- A long shank that turns a screwdriver bit inside a robot's suction pipe.
- Datum: the bit's shoulder, with the driver above.
- Bit: 6 mm across, 80 mm long below the shoulder, M5 threaded shank 8 mm long.
- Driver joint: 7 mm bore from 265 to 276 mm up, open above, with a 3 mm cross pin at 270 mm.
- Pipe round it: 8 mm bore. The vacuum that holds each screw is drawn up through the gap.
- Shaft seal: 7 mm, running 259 to 263 mm up; it is pushed on over the lower end.
- Loads: 5 N·m when tightening, 200 N of thrust, 1,100 rpm.
- 300 a year, plus spares.

The diameter is a trade between strength and air. At 7 mm, the gap in the 8 mm pipe is 11.8 mm²; at 7.5 mm it would be half that. It also lets the holder fit joint and seal without a step.

Strength is enough. The rim round the bit's thread is weakest: 5 N·m makes at most 185 MPa of shear there, and about 130 MPa at the cross hole. The same torque also screws the bit's shoulder against the rim with about 5 kN, which is 580 MPa on the 8.6 mm² where they meet. Together that comes to about 660 MPa, and the hardened steel yields at 900 MPa or more. Under thrust, the 345 mm from joint to bit tip would buckle at about 500 N if only its top were held straight, against 200 N.

At 275 mm long, it ends 1 mm inside the joint's bore, so the pin carries the thrust. The lower end has an M5 thread 9.5 mm deep, so the bit seats on its shoulder before its shank bottoms. A taper from 6.2 mm over the first 1.5 mm eases the seal's lip on.

I use 42CrMo4 bar, faced, tapped and cross-drilled while soft. Then it is hardened and ground, which gives the seal a smooth, hard track. It is left oiled.

CAD program (OpenSCAD, mm):

```openscad
// Bit holder.

$fn = 96;

PITCH = 0.8;
TAP_DRILL = 4.2;
SQUARE_Z = [-21, -9];
SHELF_T = 7;
HOUSING_L = 39;
SLEEVE_L = 50.5;
SLEEVE_Z = -SHELF_T - HOUSING_L;
BUSH_L = 10;
COLLAR_L = 6.5;
COLLAR_Z = SLEEVE_Z - SLEEVE_L + BUSH_L;
PIPE_L = 269;
PIPE_Z = COLLAR_Z + COLLAR_L - PIPE_L;
NOZZLE_L = 46;
NOZZLE_MOUTH = [8.2, 14];
JOINT_L = 26;
JOINT_SOCKET = 10;
JOINT_PINS = [[-15, 3], [-30, 3]];
HOLDER_D = 7;
BIT_L = 80;
BIT_THREAD = [5, 8];
BIT_SETBACK = NOZZLE_MOUTH[1] + 1;
HOLDER_LEAD = [6.2, 1.5];  // eases the seal's lip on
BIT_Z = PIPE_Z - NOZZLE_L + BIT_SETBACK;
HOLDER_L = SQUARE_Z[1] - JOINT_L + JOINT_SOCKET - BIT_Z - BIT_L;
eps = 0.01;

// Blind thread up from z = 0, drilled two and a half pitches deeper.
module tapped(size, depth) {
    translate([0, 0, -eps]) {
        cylinder(d = TAP_DRILL, h = depth + 2.5 * PITCH + eps);
        cylinder(d = size, h = depth + eps);
    }
}

// Revolves an outline of [diameter, z] about Z.
module turned(points) {
    rotate_extrude()
        polygon([for (p = points) [p[0] / 2, p[1]]]);
}

z = JOINT_PINS[1][0];
pin = JOINT_PINS[1][1];

difference() {
    turned([[0, 0], [HOLDER_LEAD[0], 0], [HOLDER_D, HOLDER_LEAD[1]], [HOLDER_D, HOLDER_L], [0, HOLDER_L]]);
    tapped(BIT_THREAD[0], BIT_THREAD[1] + 1.5);
    translate([0, 0, z - BIT_Z - BIT_L])
        rotate([0, 90, 0])
            cylinder(d = pin, h = HOLDER_D + 2 * eps, center = true);
}
```
